This shaft carries a tilting stirrer head between two posts and turns with it. Measure x from the middle of the head, positive to the right.

Bronze bushes with a 30.12 mm free bore support it at x = ±167 to ±187. Two 12 mm wide clamps at x = ±31 grip it, and a 2.5 mm dog-point screw comes straight down through each to fix the head's angle. A 10 mm lever rod crosses the axis at x = 235, pointing forward and 17° below level. A sensor's magnet ring seats against the left end at x = −192, and the lever's collar ends flush with the right end at x = 246.

A 5 mm motor lead must enter at the left end and come out forward, between the clamps. The head weighs about 42 N, and a cook can put 18 N m on the lever. Steam and grease; 500 a year.

The lead has to pass through the middle, so the shaft is a tube: 304, 30 mm across with a 2 mm wall, sawn to 438 mm. The outside is ground for the bushes and polished.

Strength is no issue. The head's weight at mid-span gives 42 N × 354 mm / 4 = 3.7 N m, or about 3 MPa in the full tube.

A slot 28 mm long and 11 mm wide lets the lead out. It is cut through the front wall only and runs from x = −9 to 19, clear of both clamps. Square edges would chafe the lead, which twists each time the head tilts, so they are rounded to 0.5 mm inside and out. Both sawn ends have a 0.5 mm outside chamfer, because square ones would score the bushes on entry.

The lever rod passes through both walls in 10.03 mm holes. At 18 N m the two walls share a couple of 18,000 / 28 = 643 N, or 32 MPa of bearing pressure, even without help from other parts. Two 2.55 mm holes on top take the dog points. One jig drills these and the rod's holes, so the angle between head and lever is repeatable.

The part in build123d (millimetres):

```python
"""Cross shaft."""

from math import cos, radians, sin
from build123d import *

def polar(radius, angle, centre=(0, 0)):
    return centre[0] + radius * cos(radians(angle)), centre[1] + radius * sin(radians(angle))


SLIP = 0.03
DOG_HOLE = 2.55
SHAFT_D, SHAFT_WALL, SHAFT_LEFT, SHAFT_RIGHT = 30, 2, -192, 246
SHAFT_SLOT_X, SHAFT_SLOT = 5, (28, 11)
EDGE = 0.5  # chamfer of the ends and rounding of the slot
LEVER_X = 235
LEVER_ANGLE = 197
ROD_D = 10
ROD_SEAT = ROD_D + SLIP
CLAMP_X = 31

with BuildPart() as shaft:
    with BuildSketch(Plane.YZ.offset(SHAFT_LEFT)):
        Circle(SHAFT_D / 2)
        Circle(SHAFT_D / 2 - SHAFT_WALL, mode=Mode.SUBTRACT)
    extrude(amount=SHAFT_RIGHT - SHAFT_LEFT)
    chamfer(shaft.edges().filter_by(GeomType.CIRCLE).group_by(SortBy.LENGTH)[-1], EDGE)  # leads both ends into the bushes
    with BuildSketch(Plane.XZ):  # lets the motor lead out inside the head
        with Locations((SHAFT_SLOT_X, 0)):
            SlotOverall(*SHAFT_SLOT)
    extrude(amount=SHAFT_D, mode=Mode.SUBTRACT)
    reach = SHAFT_SLOT[0] / 2 + EDGE
    slot_edges = shaft.edges().filter_by_position(Axis.X, SHAFT_SLOT_X - reach, SHAFT_SLOT_X + reach)
    fillet(slot_edges.filter_by(Axis.Y, reverse=True), EDGE)  # inside and out, where the lead twists
    with Locations(Plane((LEVER_X, 0, 0), z_dir=(0, *polar(1, LEVER_ANGLE)))):
        Hole(ROD_SEAT / 2)
    with Locations([(s * CLAMP_X, 0, SHAFT_D / 2) for s in (-1, 1)]):  # they centre the head and clock it to the lever
        Hole(DOG_HOLE / 2, 2 * SHAFT_WALL)

result = shaft.part
```
